- Seats a motor controller in a drone's belly so that it can be fitted and removed from outside.
- Datum: centre of the controller's seating plane, x along the keel, z outward.
- Controller, 150 g: flange 101 × 45 × 2 mm on the plane; case 81 × 35 mm reaching 19 mm inward; fins outward in the airstream. Four M3 screws, 6 mm long, at x ±45.5, y ±16.
- Belly skin: inside face 2.5 mm outward of the plane on the keel, curving inward by about 2.4 mm at y ±30. Its opening is about 105 × 46 mm.
- Load: 5 N at 3.5 g, and repeated screwing.
- Controller case near 60 °C; rain from below.
- 100 a year.

The outer face has to match a curved belly while the seat stays flat. Sintered PA12 gives both in one piece, with no tool to pay for.

The frame measures 116 × 60 mm and is bonded inside the skin by a rim 7 mm wide round the flange's pocket. The pocket is 102 × 46 mm, 0.5 mm clear of the flange all round. The ledge under the flange is 2 mm thick and surrounds an 82 × 36 mm opening for the case.

Screws cut straight into nylon would wear with service, so each corner has a 4 mm hole for a heat-set M3 insert. The inserts are 5 mm long and the ledge only 2, so bosses 7.6 mm across carry the holes to 6.5 mm of depth. The load of 5 N settles nothing here.

The part in build123d (millimetres):

```python
"""Controller frame. Bonded in the belly round the pusher controller's window. Its flat seat takes the controller's flange from outside.

It is drawn in its place in the drone: x runs aft from the nose, z up from the ground. The brief's datum is PUSHER_ESC_AT, whose z points down, out of the belly.
"""

import math
from bisect import bisect
from functools import cache
from build123d import *

CUT, KEEP = Mode.SUBTRACT, Mode.INTERSECT
FILLED = 0.18
LENGTH = 1260
THRUST_Z = 221
HULL = [  # x, half width, belly, crown, height of the widest line, fullness above and below it
    (0, 0, 130, 130, 130, 2.1, 2.3),
    (8, 23, 112, 151, 130, 2.1, 2.4),
    (30, 45, 100, 174, 132, 2.2, 2.7),
    (70, 69, 91, 200, 137, 2.3, 3.1),
    (130, 87, 86, 220, 142, 2.4, 3.5),
    (200, 95, 84, 233, 146, 2.4, 3.5),
    (290, 98, 85, 243, 151, 2.4, 3.5),
    (400, 97, 87, 249, 155, 2.4, 3.5),
    (520, 95, 91, 250, 158, 2.4, 3.5),
    (620, 90, 97, 249, 161, 2.4, 3.5),
    (720, 79, 108, 247, 166, 2.4, 3.5),
    (830, 63, 126, 245, 176, 2.4, 3.4),
    (930, 48, 145, 244, 187, 2.4, 3.2),
    (1020, 37, 161, 244, 197, 2.4, 3.0),
    (1130, 29, 178, 245, 209, 2.3, 2.6),
    (1210, 26, 191, 246, 218, 2.1, 2.1),
    (LENGTH, 25, 196, 246, THRUST_Z, 2, 2),
]
SHELL = 1.1
DRAFT = 2.8  # crown and belly fall away from the seam of the two halves
CONE_X = 1000  # the draft fades out from 20 to 150 aft of this station
PUSHER_ESC, PUSHER_ESC_X, PUSHER_SEAT = (81, 35, 19), 786, 3.6  # the controller lies in the belly, on a seat this far inside the keel
PUSHER_WINDOW = (102, 46, 4)
PUSHER_ESC_HOLES = [(x, y) for x in (-45.5, 45.5) for y in (-16, 16)]


def smooth(rows, at, warp=float):
    """The row at a station, on curves that pass through the given rows and never overshoot them."""
    stations = [warp(r[0]) for r in rows]
    k = min(max(bisect(stations, warp(at)) - 1, 0), len(rows) - 2)

    def rate(i):
        return [(b - a) / (stations[i + 1] - stations[i]) for a, b in zip(rows[i][1:], rows[i + 1][1:])]

    def slope(i):
        if i in (0, len(rows) - 1):
            return rate(max(i - 1, 0))
        return [2 * p * q / (p + q) if p * q > 0 else 0 for p, q in zip(rate(i - 1), rate(i))]

    h = stations[k + 1] - stations[k]
    t = (warp(at) - stations[k]) / h
    return [(1 + 2 * t) * (1 - t) ** 2 * a + t * (1 - t) ** 2 * h * p + t * t * (3 - 2 * t) * b + t * t * (t - 1) * h * q
            for a, b, p, q in zip(rows[k][1:], rows[k + 1][1:], slope(k), slope(k + 1))]


def steps(start, end, count):
    return [start + (end - start) * k / count for k in range(count + 1)]


def curve(points):
    return Edge.make_spline([Vector(p) for p in points], parameters=list(range(len(points))))


def closed(edge, *corners):
    """A curve closed by straight lines through the corners."""
    path = [edge @ 1, *corners, edge @ 0]
    return Wire([edge, *(Edge.make_line(a, b) for a, b in zip(path, path[1:]))])


def oval(angle, fullness):
    """A point of the unit section, across and up; fullness 2 is a circle, 5 nearly square."""
    across, up = math.sin(angle), math.cos(angle)
    radius = (abs(across) ** fullness + abs(up) ** fullness) ** (-1 / fullness)
    return radius * across, radius * up


@cache
def hull_row(x):
    return smooth(HULL, max(x, 1e-4), math.sqrt)


def hull_skin(x, angle):
    half, belly, crown, mid, above, below = hull_row(x)
    upper = math.cos(angle) > 0
    across, up = oval(angle, above if upper else below)
    fall = math.tan(math.radians(DRAFT)) * min(max((CONE_X + 150 - x) / 130, 0), 1) * half * abs(across)
    return Vector(x, half * across, mid + up * ((crown - mid if upper else mid - belly) - fall))


def hull_normal(x, angle):
    angle, step = min(max(angle, 0.003), math.pi - 0.003), min(0.2, x / 2)
    along = hull_skin(x + step, angle) - hull_skin(x - step, angle)
    return along.cross(hull_skin(x, angle + 0.002) - hull_skin(x, angle - 0.002)).normalized()


def hull_points(x, depth):
    """The right half of the section at x, from the crown to the belly, that far inside the skin."""
    points = []
    for angle in steps(0, math.pi, 24):
        source, normal = x, Vector()
        for _ in range(3 if depth else 0):
            normal = hull_normal(source, angle)
            source = max(x + depth * normal.X, 0.05)
        point = hull_skin(source, angle) - normal * depth
        points.append(Vector(x, point.Y if 0 < angle < 3.14 else 0, point.Z))
    return points


def hull_section(x, depth, half=False):
    """half: the right half only, which runs on a little past the seam."""
    right = hull_points(x, depth)
    if half:
        return closed(curve([right[0] * 2 - right[1], *right, right[-1] * 2 - right[-2]]))
    return Wire([curve(right), curve([Vector(p.X, -p.Y, p.Z) for p in reversed(right)])])


@cache
def hull(depth, start, end, half=False):
    """The fuselage's body between two stations, that far inside the skin; from 0 it closes round the nose."""
    if start > 0:
        stations = steps(start, end, max(round((end - start) / 20), 4))
    else:
        count = round(end / 20) + 6
        run = math.sqrt(end * (end + 140))
        stations = [math.hypot(70, s) - 70 for s in steps(4.5, run, count)]
        stations = [x + depth * (1 - x / end) for x in stations]
    return Solid.make_loft([hull_section(x, depth, half) for x in stations])


def keel_spot(x):
    """A place on the keel with x aft and z outward."""
    along = hull_skin(x + 1, math.pi) - hull_skin(x - 1, math.pi)
    return Location(Plane(hull_skin(x, math.pi), x_dir=along, z_dir=Vector(0, 1, 0).cross(along)))


PUSHER_ESC_AT = keel_spot(PUSHER_ESC_X) * Pos(0, 0, -PUSHER_SEAT)
PUSHER_ESC_SCREWS = [PUSHER_ESC_AT * Pos(x, y, 0) for x, y in PUSHER_ESC_HOLES]
HERE = Location()


def peg(diameter, start, end, place=HERE):
    """A cylinder along the place's z."""
    return Solid.make_cylinder(diameter / 2, end - start).moved(place * Pos(0, 0, start))


def pad(length, width, corner, start, end, place=HERE):
    """A box with round corners, centred on the place's z."""
    outline = Face.make_rect(length, width)
    return Solid.extrude(outline.fillet_2d(corner, outline.vertices()), (0, 0, end - start)).moved(place * Pos(0, 0, start))


length, width, corner = PUSHER_WINDOW
with BuildPart() as seat:
    add(pad(length + 14, width + 14, corner + 4, -2, 6, PUSHER_ESC_AT))
    add(hull(SHELL + FILLED, PUSHER_ESC_X - 80, PUSHER_ESC_X + 80), mode=KEEP)
    add([peg(7.6, -6.5, -1, at) for at in PUSHER_ESC_SCREWS])
    add(pad(*PUSHER_WINDOW, 0, 8, PUSHER_ESC_AT), mode=CUT)
    add(pad(PUSHER_ESC[0] + 1, PUSHER_ESC[1] + 1, 2, -8, 1, PUSHER_ESC_AT), mode=CUT)
    add([peg(4, -7, 1, at) for at in PUSHER_ESC_SCREWS], mode=CUT)

result = seat.part
```
